- We need a lid for the tilt gear's chamber in a hand-operated rotary table. It keeps grease in, and coolant and chips out.
- Datum: the chamber's flat rim, 192 mm inside and 232 mm outside. Distances are along the chamber's axis.
- A turning wheel hub, 84 mm across, ends 5 mm inside the rim.
- A nut, 70 mm across, stands 9 mm out of the chamber. The 50 mm shaft end inside it stands 11 mm out.
- The wheel meets its worm 88 mm below the axis. Grease must reach that spot from outside, through an M6 nipple.
- The lid carries no working load, only knocks.
- It comes off when the grease is changed.
- Quantity: 30 a year.

A flat lid would hit the shaft end, so this one is hollow in the middle. It carries no load, so I turn it from grey iron, drill it in a jig and paint it.

The plate is 14 mm thick. An 80 mm recess leaves 5 mm round the nut, and its floor lies 2 mm beyond the shaft end. In a flat plate that recess would leave a 1 mm skin, so the centre is raised by 6 mm and the wall there is 7 mm.

A spigot 3 mm deep, with 0.06 mm of play, centres the lid in the 192 mm chamber and stays 2 mm clear of the hub. Three M8 screws sit on a 212 mm circle, the middle of the rim. The nipple's thread is 88 mm below the axis and is drilled right through, so grease arrives beside the meshing teeth.

CAD program (build123d, mm):

```python
"""End cover. Z is the chamber's axis and points outward, counted from the middle of the table: the chamber's rim is at z = 346. +X points down."""

from math import dist
from build123d import *

RUN = 0.06
PITCH = {4: 0.7, 6: 1, 8: 1.25, 10: 1.5, 12: 1.75, 16: 2}
CLEAR = {6: (6.6, 11), 8: (9, 15), 10: (11, 18)}  # hole and counterbore for a cap screw
HEAD_D = 232
OUTER_X = 346
CHAMBER_D = {-1: 200, 1: 192}
END_X = 360
HIGH = (Align.CENTER, Align.CENTER, Align.MAX)


def circle(d, count, z, start=0, way=Location()):
    return [Rot(0, 0, start + 360 * k / count) * Pos(d / 2, 0, z) * way for k in range(count)]


def tapped(size, length, **more):
    pitch = more.get("pitch", PITCH[size])
    return dict(d=round(size - pitch + 0.01, 1), depth=length + 3 * pitch, tap=size, tap_depth=length) | more


END_SCREWS = circle(212, 3, END_X, 40)
TILT_NIPPLE = Pos(88, 0, END_X)
NIPPLE_HOLE = tapped(6, 9, depth=36, counterbore=[10, 1])
END_HOLES = [(END_SCREWS, dict(d=CLEAR[8][0], depth=END_X - OUTER_X)), ([TILT_NIPPLE], NIPPLE_HOLE)]
END_COVER = [(80, OUTER_X - 3, 1), (CHAMBER_D[1] - RUN, OUTER_X - 3, 0.5), (CHAMBER_D[1] - RUN, OUTER_X), (HEAD_D - 2, OUTER_X, 1), (HEAD_D - 2, END_X, 1),
             (120, END_X), (108, END_X + 6), (0, END_X + 6), (0, END_X - 1), (80, END_X - 1)]


def corners(outline):
    """A half section as (radius, station) points, with its chamfers."""
    plain, points = [(p[0] / 2, p[1]) for p in outline], []
    for k, (p, (_, _, *size)) in enumerate(zip(plain, outline)):
        sides = plain[k - 1], plain[(k + 1) % len(plain)]
        points += [tuple(a + (b - a) * size[0] / dist(p, q) for a, b in zip(p, q)) for q in sides] if size else [p]
    return points


def section(outline):
    with BuildSketch(Plane.XZ) as half:
        Polygon(*corners(outline), align=None)
    return half.sketch


def hole(d, depth, tap=0, tap_depth=0, counterbore=(), countersink=0, **_):
    with BuildPart() as drilled:
        with Locations((0, 0, 1)):
            for size, deep in [(d, depth), *[(tap, tap_depth)] * bool(tap), *[counterbore] * bool(counterbore)]:
                Cylinder(size / 2, deep + 1, align=HIGH)
        if countersink:
            Cone(0, countersink / 2, countersink / 2, align=HIGH)
    return drilled.part


def holes(table):
    return [place * shape for places, size in table for shape in [hole(**size)] for place in places]


with BuildPart() as cover:
    revolve(section(END_COVER), Axis.Z)
    add(holes(END_HOLES), mode=Mode.SUBTRACT)

result = cover.part
```
